- Holds a rubber buffer that catches a runaway slide; in some places it also props a sheet cover, or does only that.
- Datum: centre of the hole in the seat that it stands on.
- Seat: in six places a groove 13 mm wide and 1 mm deep along the travel, in two a flat face. The groove's walls lie 6 and 7 mm from the datum in the four places with a buffer, 6.5 mm each in the two where the block is only a prop. The 5.5 mm hole has 3 mm of metal under the screw head, 4.5 mm at the flat faces; the screw is reached from below.
- Buffer: 15 mm across, M4 stud 10 mm long, axis 18.5 mm above the seat and along the travel.
- Cover's underside: 26.5 mm above the seat.
- The slide's travel ends 18.5 mm from the datum; it should meet the buffer, 8 mm high, 3 mm later. Away from the slide there is 9 mm of room, counted from the datum; at the two blocks that are only props there is over 40 mm. At one of the two blocks that are only props, two screw heads stand 4 mm out from the slide's end, 19 mm above the seat and in line with the block.
- Worst hit: 13.3 kg at 0.5 m/s, about 700 N at the buffer's axis.
- 2,400 a year, eight in each machine.

At 700 N and 18.5 mm above the seat, a hit tries to tip the block with 13 N m. The foot is 15 mm long in that direction, so it tips about an edge 7.5 mm from the screw: 13,000 / 7.5 = 1,730 N of clamping holds it down, which a tightened M5 exceeds. Bending at the foot is 13,000 / (12 × 15² / 6) = 29 MPa, low for 6061-T6.

The width of 12 mm drops into the 13 mm groove, which limits turning; on a flat seat only the screw does. Its height of 26.5 mm meets the cover, so the same piece serves as buffer holder and as prop.

One prop stands too near the slide. Its face is 18.5 − 7.5 = 11 mm from the end of the travel; the screw heads take 4 mm of that and the way to the buffer 3 mm, which leaves 4 mm of squeeze. The worst hit squeezes the buffer by 13.3 × 0.5² / 700 = 4.75 mm, so the heads strike the prop 0.75 mm too early. The seat's designer is therefore asked to drill that prop's hole 2 mm further from the slide, 20.5 mm from the end of the travel; over 40 mm are free on that side. This leaves 6 mm of squeeze, 1.25 mm more than the worst hit takes, and the block itself stays the same in all eight places.

It is milled from flat bar as a plain rectangle. The M5 thread in the foot is 10.5 mm deep, and its core hole ends below the cross hole. That one is threaded M4 right through, so the buffer can go in from either side.

The model, in CadQuery:

```python
"""Stop block. Holds a buffer square to the slide; on a grooved seat its top bears the cover"""

import cadquery as cq

PITCH = {3: 0.5, 4: 0.7, 5: 0.8, 6: 1, 8: 1.25}  # ISO metric coarse
AXIS_COVER_T = 1.5
COVER_TOP = 28
BUFFER_Z = 18.5
STOP_BLOCK = (15, 12, COVER_TOP - AXIS_COVER_T)


def tap(wp, m, depth):
    """A blind tapped hole: the core is drilled three pitches deeper than the thread."""
    return wp.cboreHole(m - PITCH[m], m, depth, depth + 3 * PITCH[m])


stop = cq.Workplane("XY").box(*STOP_BLOCK, centered=(True, True, False))
stop = tap(stop.faces("<Z").workplane(origin=(0, 0, 0)), 5, 10.5)
stop = stop.faces(">X").workplane(origin=(0, 0, BUFFER_Z)).hole(4)

result = stop
```
